- Barrel and mounting block of a small air cylinder; 100,000 a year.
- Datum: front face, depths measured backward along the axis.
- Piston: slides in a 12 mm bore and stops on its floor at 39.0. Its seal is 12.3 mm across when free.
- Front collar: 12.95 mm flange from 2.5 to 4.0, then an 11.95 mm spigot to 6.9. A 13 mm internal retaining ring, 1 mm thick, holds it at 2.5. The collar's O-ring, 12.4 mm across in its groove before it enters, seals on the 12 mm bore between 5.0 and 6.3.
- Two M5 x 0.8 fittings on one side, at 7.5 and 37; studs reach 3.5 mm in. Air must enter the bore between 6.9 and 8.5, and between 37.7 and 39.
- Host: four holes on a 15.5 mm square, for M3 bolts right through with sunk heads (5.5 x 3 mm), or M4 screws from either end.
- 4 mm round switches on the other three sides.
- 1.0 MPa inside; 113 N outward on the retaining ring.
- Room: 28 x 28 x 50 mm.

The switch grooves run the whole length, so an extruded 6063-T6 section forms them without cutting. The section is 25 mm square. Its 4.2 mm grooves have 3 mm mouths, which keep the switches in, and leave 1.7 mm to the bore.

Each piece is sawn to 42 mm and bored from the front, which leaves a 3 mm end wall. The bore is honed and hard anodised for the sliding seal. A 30° lead-in starts at 12.6 mm, so the 12.3 mm seal enters without being cut.

The ring groove is 13.6 mm across. Its 1.35 mm lip shears at 113 / (π × 13.6 × 1.35) = 2 MPa.

The port holes stop 0.6 mm short of the bore, and 1.2 mm drillings carry the air through. The rear drilling is 1.3 mm behind its port's axis, so it opens beside the end wall.

Each mounting hole is 3.5 mm right through for M3, with M4 thread 7 mm deep under a 6.5 x 4 mm recess at both ends.

CAD program (build123d, mm):

```python
"""Body."""

from math import radians, tan
from build123d import *

BORE = 12
STROKE = 20
TRAVEL = STROKE + 0.3  # from stop to stop, inside the stroke's band of +1/0
SIDE, CORNER_D, CORNER_ROUND, LENGTH = 25, 32, 1, 42
EDGE = 0.3  # lead-in of bores and spigots
LEAD_ANGLE = 30
SWITCH_D, SWITCH_AT, SWITCH_MOUTH, SWITCH_LIP = 4.2, 9.8, 3, 0.4  # grooves for 4 mm round auto switches
MOUNT_PITCH, MOUNT_SINK_D, MOUNT_SINK = 15.5, 6.5, 4  # counterbores for ISO 4762 M3
MOUNT_HOLE = 3.5
MOUNT_THREAD = 4
MOUNT_THREAD_DEPTH = 7
FRONT_PORT, REAR_PORT = 7.5, LENGTH - 5
PORT_THREAD, PORT_PITCH, PORT_THREAD_DEPTH, PORT_DEPTH = 5, 0.8, 4.7, 5.9  # M5 air ports
PORT_CORE, PORT_SINK_D = PORT_THREAD - PORT_PITCH, 5.2
FEED_D, REAR_FEED = 1.2, REAR_PORT + 1.3  # the rear drilling lies beside the end wall
SEAT_D, SEAT_LEAD = 13, 0.3  # the lead-in opens wider than the piston seal and the collar's O-ring
RING_LIP, RING_GROOVE_D, RING_GROOVE = 1.35, 13.6, 1.15  # groove for a JIS B 2804 internal ring 13
COLLAR_AT = RING_LIP + RING_GROOVE
COLLAR_LENGTH = 6
COLLAR_FLANGE = 1.5
PISTON_AT = COLLAR_AT + COLLAR_LENGTH + TRAVEL  # front of the piston stack, rod in
SPACER_LENGTH = 4.7
PISTON_LENGTH = 5.5
BORE_DEPTH = PISTON_AT + SPACER_LENGTH + PISTON_LENGTH


def half_section(*points):
    """The section of a round piece about Z, from (diameter, z) points."""
    with BuildSketch(Plane.XZ) as section:
        with BuildLine():
            Polyline(*[(d / 2, z) for d, z in points], close=True)
        make_face()
    return section.sketch


def band(inner, outer, z, width):
    """The section of a groove or a plain ring, from z upward."""
    return half_section((inner, z), (outer, z), (outer, z + width), (inner, z + width))


def lead(width):
    """Length of a seal's lead-in that opens by this width a side."""
    return width / tan(radians(LEAD_ANGLE))


def body_profile():
    """The extruded section: a square with trimmed corners and three switch grooves."""
    with BuildSketch() as profile:
        Rectangle(SIDE, SIDE)
        Circle(CORNER_D / 2, mode=Mode.INTERSECT)
        fillet(profile.vertices(), CORNER_ROUND)
        with PolarLocations(SWITCH_AT, 3, start_angle=180, angular_range=270):
            Circle(SWITCH_D / 2, mode=Mode.SUBTRACT)
            Rectangle(SIDE / 2, SWITCH_MOUTH, align=(Align.MIN, Align.CENTER), mode=Mode.SUBTRACT)
        fillet([v for v in profile.vertices() if abs(min(abs(v.X), abs(v.Y)) - SWITCH_MOUTH / 2) < 1e-6], SWITCH_LIP)
    return profile.sketch


step = COLLAR_AT + COLLAR_FLANGE
with BuildPart() as body:
    extrude(body_profile(), amount=-LENGTH)
    # Collar seat, lead-in for the seals, blind bore and ring groove
    revolve(half_section(
        (0, 0), (SEAT_D + 2 * EDGE, 0), (SEAT_D, -EDGE), (SEAT_D, -step), (BORE + 2 * SEAT_LEAD, -step),
        (BORE, -step - lead(SEAT_LEAD)), (BORE, -BORE_DEPTH), (0, -BORE_DEPTH)), Axis.Z, mode=Mode.SUBTRACT)
    revolve(band(BORE, RING_GROOVE_D, -COLLAR_AT, RING_GROOVE), Axis.Z, mode=Mode.SUBTRACT)
    # Mounting holes, counterbored and tapped from both ends
    with Locations(Plane.XY, Plane.XY.offset(-LENGTH).rotated((180, 0, 0))):
        with GridLocations(MOUNT_PITCH, MOUNT_PITCH, 2, 2):
            CounterBoreHole(MOUNT_THREAD / 2, MOUNT_SINK_D / 2, MOUNT_SINK, MOUNT_SINK + MOUNT_THREAD_DEPTH)
            CounterSinkHole(MOUNT_SINK_D / 2, MOUNT_SINK_D / 2 + EDGE, MOUNT_SINK, 90)
    with GridLocations(MOUNT_PITCH, MOUNT_PITCH, 2, 2):
        Hole(MOUNT_HOLE / 2)
    # Ports and their drillings into the bore
    for port, feed in ((FRONT_PORT, FRONT_PORT), (REAR_PORT, REAR_FEED)):
        with Locations(Plane((0, SIDE / 2, -port), z_dir=(0, 1, 0))):
            CounterSinkHole(PORT_THREAD / 2, PORT_SINK_D / 2, PORT_THREAD_DEPTH, 90)
            Hole(PORT_CORE / 2, PORT_DEPTH)
        with Locations(Plane((0, SIDE / 2, -feed), z_dir=(0, 1, 0))):
            Hole(FEED_D / 2, SIDE / 2)

result = body.part
```
